Design the seal between a pressure sensor and the steel block of an oxygen flow controller.

- Gas: oxygen with ozone, vacuum to 3 bar absolute, through a 4 mm port on the seal's axis.
- Leak to outside: under 1e-9 scc/s of helium.
- The seal lies in a round recess 14 mm in diameter.
- Block and sensor each carry a vee ridge 8.4 mm in diameter with a crest 0.1 mm wide. The block is 316L, the sensor nickel alloy 625.
- The sensor's foot stops metal to metal on the block. The crests are then 0.62 ± 0.04 mm apart.
- Four screws give 14 kN in all. They must both close the seal and press the foot down.
- Must be cleanable for oxygen; 0 to 50 °C.
- Replaced whenever the sensor comes off.
- 1,000 a year for new units.

Ozone and the helium limit call for a metal seal, and it must be softer than both ridges so that it takes the dent. Annealed nickel does that, and a fresh ring at each service gives the ridges unmarked metal.

Thickness is the size that matters, because the metal stops fix the crests 0.62 mm apart. At 0.70 mm each crest bites 0.04 mm. The ring is cut from 0.76 mm sheet and lapped to ± 0.005 mm, so the total bite stays between 0.035 and 0.125 mm. If the ring were 0.04 mm thin and the crests 0.04 mm too far apart, there would be no bite at all. Biting takes an estimated 3 kN, still to be tested, which leaves most of the 14 kN to hold the foot down.

The outside is 13.8 mm, so the recess centres the ring within 0.1 mm. The 5.8 mm bore clears the port and leaves 1.25 mm of metal inside the crest.

The model, in CadQuery:

```python
"""Sensor gasket."""

import cadquery as cq

GASKET_T = 0.7
SENSOR_RECESS = 14
SENSOR_RIDGE = 8.4
PLAY = 0.2

outer = SENSOR_RECESS - PLAY
inner = SENSOR_RIDGE - 2.6
height = GASKET_T

result = (
    cq.Workplane("XY")
    .circle(outer / 2)
    .circle(inner / 2)
    .extrude(height)
)
```
